This part closes a robot vacuum from above, over battery and circuit board, so it must resist flame. Datum: body axis and floor, +y forward, mm. It meets the chassis at z=40: radius 162.5 behind y=-8.5, 154.8 ahead, cut flat at y=152.5. Screws of 2.6 rise through towers ending at z=60: (±146,0), (±142,-50), (±73.5,126), (±22,138). Others enter posts ending at z=67.5: (±80,-108), (±22,-132). A panel, radius 142, z=77–80, has outward hooks catching at z=66.5: (±122,-58), (±114,74), (±33,134.5), (±48,-128). The laser's cap sits at (0,43,73), open to radius 33, with 2.2 screws at radius 41.5 toward 30°, 150°, 270°. A key, 18×34.5, rocks about (0,110.5,75.7) over switches 12 fore and aft. Leave open: a rear drawer, 248 wide, below z=55; bumper fingers at (±105,106), z=60–65; exhaust at left, y=-92 to -59, below z=59; from above, the laser's belt at its motor's pulley, (52,48). The drawer's latch, a tooth 18 wide at x=0, hooks behind the skirt's lower edge, up to z=57.5. The bumper's ends slide on the rim at (±151,14), z=74.9. Yearly: 500,000.

Flame resistance and half a million a year point to PC-ABS V0, injection moulded. The deck is 3 mm thick with its top at 76.8, just under the panel, and the skirts are 2.5 mm with 0.6° of draft.

The openings for drawer, bumper fingers and exhaust all run up from the lower edge. The mould's parting can step up into them, so they need no slides.

Over the drawer the skirt ends at z = 55, so the rear rim has to bridge 248 mm. A ring rib and eleven gussets, one every 12°, stiffen it from below.

Bosses 5.6 mm across come down to the towers at z = 60, with pilots of 2.05 mm for the 2.6 screws. The four rear screws sit in wells, so their heads stay under the panel. Beside each of the eight hook windows hangs a 1.6 mm ledge that ends at 66.5, where the barb catches. The key's trunnions lie in a slot over a small floor, pierced for its two stems.

CAD program (build123d, mm):

```python
"""Upper shell."""

import math
from build123d import *

BODY_R = 162.5
PANEL_R, PANEL_TOP = 142, 80
RIM_END, RIM_CORNER = -8.5, 5  # where the rear rim stops behind the bumper, and the round of its inner corners
RIM_TOP, RIM_EDGE = 79, 75.6  # height of the sloping rim at the panel and at the outside
FRONT_R = 154.8  # the body behind the bumper
FRONT_TOP, FRONT_EDGE = 76, 73.5
BAND_Z = 55.3  # lower edge of the white band over the box
TURRET = (0, 43)
CAP_BORE_R = 33
CAP_POSTS = (90, 210, 330)
KEY_Y, KEY_W, KEY_L = 110.5, 18, 34.5
BOX_HALF = 124
DRAFT = 0.6
WALL = 3
SKIRT = 2.5
COVER = 3
PILOT, CLEAR, BOSS = 2.05, 2.9, 5.6  # for thread-forming screws 2.6
SMALL_PILOT = 1.75
SMALL_BOSS = 4.6
SEAM = 40  # chassis meets upper shell
NOSE_Y = 152.5  # flat for the bumper springs
DECK_TOP = PANEL_TOP - COVER - 0.2
DECK_UNDER = DECK_TOP - WALL
TURRET_SEAT, TURRET_WELL_R, CAP_SCREW_R = 73, 45.5, 41.5
TOWER_TOP, RIB_FOOT = 60, 62


def both(*places):
    """Each place on the right, then its mirror image on the left."""
    return [(side * x, y) for x, y in places for side in (1, -1)]


def polar(radius, angle, centre=(0, 0)):
    return centre[0] + radius * math.cos(math.radians(angle)), centre[1] + radius * math.sin(math.radians(angle))


TOWERS = both((146, 0), (142, -50), (73.5, 126), (22, 138))  # shell screws from below
TOP_SCREWS, TOP_SCREW_Z = both((80, -108), (22, -132)), 70  # shell screws under the panel
PANEL_HOOKS = [((x, y), 0 if x > 0 else 180) for x, y in both((122, -58), (114, 74))] + [((x, y), 90 if y > 0 else 270) for x, y in both((33, 134.5), (48, -128))]
PANEL_CATCH = 66.5
BLOWER, BLOWER_R, BLOWER_Z = (-68, -64.5), 29, 41
GLIDES, GLIDE_Z = both((151, 14)), 74.9  # the bumper's ends slide on these
FINGER = (104, 105.6)
FINGER_T = 1.6
SWITCH_T = 5.8
LASER_MOTOR = (52, 48)
BOARD_Z, BOARD_T = 58, 1.6
BOARD_TOP = BOARD_Z + BOARD_T
KEY_SWITCHES = [(0, KEY_Y + 12), (0, KEY_Y - 12)]
KEY_PIVOT_Z = DECK_TOP - 1.1
KEY_FLOOR, KEY_SINK = KEY_PIVOT_Z - 3.4, 0.7  # a foam pad on this floor holds the key level and up; pressed at both ends, it sinks and closes both switches
CUT, KEEP = Mode.SUBTRACT, Mode.INTERSECT
ON_BASE = (Align.CENTER, Align.CENTER, Align.MIN)
FAR = 200


def polygon(points, radius=0):
    with BuildSketch() as sketch:
        Polygon(*points, align=None)
        if radius:
            fillet(sketch.vertices(), radius)
    return sketch.sketch


def rect(x0, x1, y0, y1, radius=0):
    (x0, x1), (y0, y1) = sorted((x0, x1)), sorted((y0, y1))
    return polygon([(x0, y0), (x1, y0), (x1, y1), (x0, y1)], radius)


def window(centre, width, height, radius=0):
    return rect(centre[0] - width / 2, centre[0] + width / 2, centre[1] - height / 2, centre[1] + height / 2, radius)


def slot(start, end, width):
    (x0, y0), (x1, y1) = start, end
    with BuildSketch() as sketch, Locations(((x0 + x1) / 2, (y0 + y1) / 2)):
        SlotCenterToCenter(math.dist(start, end), width, rotation=math.degrees(math.atan2(y1 - y0, x1 - x0)))
    return sketch.sketch


def prism(sketch, root, tip, draft=DRAFT, plane=Plane.XY):
    """The sketch at the height root, drawn to the height tip, toward which it narrows by the draft."""
    solids = []
    for face in sketch.faces():
        solid = Solid.extrude(face.moved(Pos(0, 0, root)), (0, 0, tip - root))
        if draft:
            sides = [f for f in solid.faces() if abs(f.normal_at().Z) < 0.01]
            solid = solid.draft(sides, Plane((0, 0, root), z_dir=(0, 0, math.copysign(1, tip - root))), draft)
        solids.append(solid.moved(plane.location))
    return solids


def pad(sketch, root, tip, draft=DRAFT, plane=Plane.XY, mode=Mode.ADD):
    add(prism(sketch, root, tip, draft, plane), mode=mode)


def boss(places, root, tip, d, draft=DRAFT, plane=Plane.XY, mode=Mode.ADD):
    """Round bosses, d across at their tips."""
    wide = d / 2 + abs(tip - root) * math.tan(math.radians(draft))
    with Locations(*[plane.location * Location((x, y, root), (0 if tip > root else 180, 0, 0)) for x, y in places]):
        if draft:
            Cone(wide, d / 2, abs(tip - root), align=ON_BASE, mode=mode)
        else:
            Cylinder(d / 2, abs(tip - root), align=ON_BASE, mode=mode)


def hole(places, mouth, floor, d, draft=0, plane=Plane.XY):
    boss(places, mouth, floor, d, draft, plane, CUT)


def pilot(places, mouth, floor, d, mode=CUT):
    """Drafted holes for thread-forming screws, d across at their mouths."""
    boss(places, mouth, floor, d - 2 * abs(floor - mouth) * math.tan(math.radians(DRAFT)), mode=mode)


def turned(points, rounds=(), angle=360, mode=Mode.ADD):
    """Revolves the outline (radius, height) about z. rounds: (number of a corner, radius)."""
    with BuildSketch() as profile:
        Polygon(*points, align=None)
        for corner, radius in rounds:
            fillet(profile.vertices().sort_by_distance((*points[corner], 0))[0], radius)
    revolve(Plane.XZ * profile.sketch, Axis.Z, angle, mode=mode)


CAP_SCREWS = [polar(CAP_SCREW_R, a + 180) for a in CAP_POSTS]


def rib(start, end, root, top, thick=1.6):
    (x0, y0), (x1, y1) = start, end
    with Locations(Location(((x0 + x1) / 2, (y0 + y1) / 2, 0), math.degrees(math.atan2(y1 - y0, x1 - x0)))):
        pad(window((0, 0), math.dist(start, end), thick), root, top)


def rim_profile(radius, top, edge, inner):
    """Section of the shell from the axis out: flat deck under the panel, sloping rim, drafted skirt."""
    wall, step = radius - (edge - SEAM) * math.tan(math.radians(DRAFT)), PANEL_R + 0.3
    if not inner:
        return [(0, SEAM), (radius, SEAM), (wall, edge), (step + 0.1, top), (step, DECK_TOP), (0, DECK_TOP)]
    crest = [(step + 3, top - WALL - 0.5), (step + 2, DECK_UNDER)] if top > DECK_TOP else [(step - 1, top - WALL), (step - 4, DECK_UNDER)]
    return [(0, SEAM), (radius - SKIRT, SEAM), (wall - SKIRT, edge - WALL + 0.4), *crest, (0, DECK_UNDER)]


def shell_body(inner):
    """The upper shell's skin, or the room inside it."""
    with BuildSketch() as plan:
        add(rect(-FAR, FAR, -FAR, RIM_END - SKIRT * inner))
        if not inner:
            Circle(PANEL_R - 0.5, mode=CUT)
            fillet(plan.vertices().sort_by_distance((0, 0, 0))[:2], RIM_CORNER)
    with BuildPart() as rear:
        turned(rim_profile(BODY_R, RIM_TOP, RIM_EDGE, inner), [(2, 1 if inner else 2.5)])
        pad(plan.sketch, SEAM, PANEL_TOP, mode=KEEP)
    with BuildPart() as body:
        turned(rim_profile(FRONT_R, FRONT_TOP, FRONT_EDGE, inner), [(2, 0.5 if inner else 1.5)])
        pad(rect(-FAR, FAR, NOSE_Y - SKIRT * inner, FAR), SEAM, PANEL_TOP, -DRAFT, mode=CUT)
        add(rear.part)
        hole([TURRET], PANEL_TOP, TURRET_SEAT - SKIRT * inner, 2 * (TURRET_WELL_R + 1.4 * inner), 15 if inner else 1)
        hole(TOP_SCREWS, PANEL_TOP, TOP_SCREW_Z - SKIRT * inner, 9.2 if inner else 5.6, 1)
    return body.part


def skirt_notches():
    """Openings that run up from the seam, as (plan, top): the box's, those of the bumper's fingers, and the exhaust grille."""
    notches = [(rect(-BOX_HALF - 0.9, BOX_HALF + 0.9, -FAR, -90), BAND_Z)]
    notches += [(window((x + math.copysign(FINGER_T / 2, x), y + 8), 8, 18), BOARD_TOP + SWITCH_T + 1) for x, y in both(FINGER)]
    return notches + [(window((-138, BLOWER[1] - BLOWER_R + 2.5 + 4.4 * k), 30, 2.6), BLOWER_Z + 18) for k in range(8)]


def key_plan(grow=0.0):
    reach = (KEY_L - KEY_W) / 2
    return slot((0, KEY_Y - reach), (0, KEY_Y + reach), KEY_W + 2 * grow)


def key_window():
    """For the key's stems and its light"""
    return slot(*KEY_SWITCHES, 4.6)


cap_screws = [(TURRET[0] + x, TURRET[1] + y) for x, y in CAP_SCREWS]
with BuildPart() as shell:
    add(shell_body(False))
    add(shell_body(True), mode=CUT)
    with BuildPart():  # a ring rib and gussets under the rear rim
        with BuildSketch() as ring:
            Circle(PANEL_R + 2)
            Circle(PANEL_R - 0.2, mode=CUT)
            add(rect(-FAR, FAR, RIM_END - 1, FAR), mode=CUT)
        pad(ring.sketch, DECK_UNDER + 1, RIB_FOOT)
        for angle in range(210, 331, 12):
            rib(polar(PANEL_R + 1, angle), polar(BODY_R - 1.5, angle), PANEL_TOP, RIB_FOOT, 1.8)
        turned(rim_profile(BODY_R - 1, RIM_TOP - 1, RIM_EDGE - 1, False), mode=KEEP)
    with BuildPart():  # screw bosses, the key's seats, the catches of the panel's hooks
        for x, y in TOWERS:
            boss([(x, y)], DECK_UNDER + (2 if y < RIM_END else 0.1), TOWER_TOP, BOSS)
        boss(cap_screws, TURRET_SEAT - 1, TURRET_SEAT - 5.5, SMALL_BOSS)
        for side in (1, -1):
            pad(window((side * 13, KEY_Y), 6, 6), DECK_UNDER + 1, DECK_UNDER - 1.7)
        pad(key_plan(2.6), DECK_UNDER + 1, KEY_FLOOR - 1.6)
        boss(GLIDES, FRONT_EDGE, GLIDE_Z, 3, 0)
        for at, facing in PANEL_HOOKS:
            with Locations(Location((*at, 0), facing)):
                pad(rect(0.1, 1.7, -5, 5), DECK_UNDER + 0.5, PANEL_CATCH)
    with BuildPart(mode=CUT):
        for plan, top in skirt_notches():
            pad(plan, SEAM, top)
        boss([TURRET], TURRET_SEAT, TURRET_SEAT - SKIRT, 2 * CAP_BORE_R, 0)
        pilot(TOWERS, TOWER_TOP, TOWER_TOP + 13, PILOT, Mode.ADD)
        boss(TOWERS, TOWER_TOP, TOWER_TOP + 0.4, PILOT - 0.05, 45)
        boss(TOP_SCREWS, TOP_SCREW_Z, TOP_SCREW_Z - SKIRT, CLEAR, 0)
        boss(cap_screws, TURRET_SEAT, TURRET_SEAT - 5.5, SMALL_PILOT, 0)
        pad(window((0, KEY_Y), 28.6, 2.6), DECK_TOP, KEY_PIVOT_Z - 1.2 - KEY_SINK, 0)
        pad(key_plan(0.8), DECK_TOP, KEY_FLOOR)
        pad(key_window(), KEY_FLOOR, KEY_FLOOR - 1.6, 0)
        pad(rect(CAP_BORE_R - 5, LASER_MOTOR[0] + 9, TURRET[1] - 3, LASER_MOTOR[1] + 8, 3), DECK_TOP, TURRET_SEAT - SKIRT)  # the laser's belt is changed through here
        for at, facing in PANEL_HOOKS:
            with Locations(Location((*at, 0), facing)):
                pad(rect(-2.6, 0.1, -4.3, 4.3), DECK_TOP, DECK_UNDER - 0.5)

result = shell.part
```
